This is the fixed core of a drone's outrunner motor. Datum: its mounting face, z up along the shaft.

1. It stands on a flat case, held from below by four M4 screws on a 40 mm circle.
2. Two 6902 bearings (15 x 28 x 7) carry the shaft, with lower faces at z 7.6 and 22. A wave washer, 1.4 mm high when fitted, pushes the upper one up with 40 N. The lower one locates the shaft.
3. The stator has a 50 mm bore and lies from z 14 to 30. Its winding reaches down to z 11.5.
4. The turning bell is 104 mm across and comes down to z 11.
5. Three 4 mm phase leads come down from the winding on one side and run outward over the case, with their axes at z 5.
6. Loads: 165 N of lift on the shaft and 11.4 N m on the stator. The winding needs cooling air.
7. 600 a year, for outdoor use.

Both bearings and the stator must share one axis, so this is a turned part, in 6061-T6, with a bearing seat bored from each end.

A shoulder with a 23 mm bore stands between the seats. Lift pulls the lower bearing up against it, so solid metal carries the 165 N. A circlip below only backs up the press fit in a hard landing. The lower seat is 27.98 mm for a press, with retaining compound: aluminium grows more than the steel ring, and about 60 °C of warming uses up the 0.02 mm. The upper is 28.01 mm, so the wave washer can move that bearing, and an O-ring groove round it stops the outer ring from creeping.

The stator is glued on a 49.96 mm seat above a step. 11.4 N m at 25 mm radius over 2,500 mm² is only 0.18 MPa in the glue.

The flange is 98 mm across and ends at z 8.5, which is 2.5 mm below the bell and 3 mm below the winding. Seventeen 7 mm holes let air in. A 17 mm wide notch takes the place of an eighteenth and passes the leads.

The part in build123d (millimetres):

```python
"""Motor base."""

import math
from collections import namedtuple
from build123d import *

def sin(degrees):
    return math.sin(math.radians(degrees))


def cos(degrees):
    return math.cos(math.radians(degrees))


def tan(degrees):
    return math.tan(math.radians(degrees))


UP = (0, 0, 1)
DOWN = (0, 0, -1)
ON = (Align.CENTER, Align.CENTER, Align.MIN)
PITCH = {2.5: 0.45, 3: 0.5, 4: 0.7, 5: 0.8, 6: 1, 8: 1.25, 12: 1, 16: 1.5, 26.44: 1.814, 30: 1.5}  # ISO coarse threads to M8, fine ones above, and G3/4
Drilling = namedtuple("Drilling", "at along d depth kind sink", defaults=("plain", 0))
MOTOR_BOLTS = [(20 * cos(a), 20 * sin(a)) for a in range(45, 360, 90)]  # four M4 on a 40 circle
STATOR_BORE = 50
STACK_Z = (14, 30)
BEARING_D = 28
BEARING_W = 7
BEARING_Z = (7.6, 22)
BEARING_SEATS, SHOULDER_BORE, CIRCLIP, BEARING_SPRING = (BEARING_D - 0.02, BEARING_D + 0.01), 23, (29.4, 1.2), (27.6, 23, 0.3, 1.4)
CREEP_GROOVE = (30.4, 2)
CREEP_Z = BEARING_Z[1] + BEARING_W / 2
SHOULDER_Z = (BEARING_Z[0] + BEARING_W, BEARING_Z[1] - BEARING_SPRING[3])
BASE_R, BASE_FLANGE, VENT_R, BASE_VENTS, PHASE_NOTCH = (40, 49), 8.5, 41.5, 18, (30, 17)
BASE_HOLES = [Drilling((x, y, 0), UP, 4, 8, "blind tap") for x, y in MOTOR_BOLTS]
BASE_HOLES += [Drilling((-VENT_R * cos(a), VENT_R * sin(a), 0), UP, 7, BASE_FLANGE) for a in range(20, 360, 360 // BASE_VENTS)]


def drill(holes):
    """Cuts these holes in the part that is being built; a blind thread has its core hole 2.5 pitches deeper."""
    tools = []
    for hole in holes:
        r, mouth = hole.d / 2, max(hole.sink, hole.d) / 2
        outline = [(0, -0.3), (mouth, -0.3), *([(mouth, 0), (r, mouth - r)] if hole.sink else []), (r, hole.depth), (0, hole.depth)]
        if hole.kind == "blind tap":
            core, end = r - PITCH[hole.d] / 2, hole.depth + 2.5 * PITCH[hole.d]
            outline[-1:] = [(core, hole.depth), (core, end), (0, end + core * tan(20))]
        tools.append(Plane(hole.at, z_dir=hole.along) * Solid.revolve(Face(Wire.make_polygon([(x, 0, z) for x, z in outline])), 360, Axis.Z))
    if tools:
        add(tools, mode=Mode.SUBTRACT)


def half_section(points, plane=Plane.XZ):
    """The outline of a turned piece, as (radius, height) corners."""
    with BuildSketch(plane) as outline:
        Polygon(*points, align=None)
    return outline.sketch


def rod(start, way, d, length, mode=Mode.ADD):
    """A cylinder from that point along that way, in the part that is being built."""
    with Locations(Plane(start, z_dir=way)):
        Cylinder(d / 2, length, align=ON, mode=mode)


seat, top, (low, high), neck = STATOR_BORE / 2 - 0.02, STACK_Z[1] + 0.5, [d / 2 for d in BEARING_SEATS], SHOULDER_BORE / 2
with BuildPart() as base:
    revolve(half_section([(low + 0.5, 0), (BASE_R[0], 0), (BASE_R[1], BASE_FLANGE - 1.5), (BASE_R[1], BASE_FLANGE), (seat + 3, BASE_FLANGE), (seat + 3, STACK_Z[0]), (seat, STACK_Z[0]),
                          (seat, STACK_Z[1]), (seat - 0.5, top), (high + 0.5, top), (high, top - 0.5), (high, SHOULDER_Z[1]), (neck, SHOULDER_Z[1]), (neck, SHOULDER_Z[0]), (low, SHOULDER_Z[0]), (low, 0.5)]), Axis.Z)
    rod((0, 0, BEARING_Z[0]), DOWN, CIRCLIP[0], CIRCLIP[1] + 0.1, Mode.SUBTRACT)
    rod((0, 0, CREEP_Z - CREEP_GROOVE[1] / 2), UP, *CREEP_GROOVE, Mode.SUBTRACT)
    with BuildSketch():  # the way of the phase leads
        with Locations((-PHASE_NOTCH[0] - 15, 0)):
            RectangleRounded(30, PHASE_NOTCH[1], 3.5)
    extrude(amount=BASE_FLANGE, mode=Mode.SUBTRACT)
    drill(BASE_HOLES)

result = base.part
```
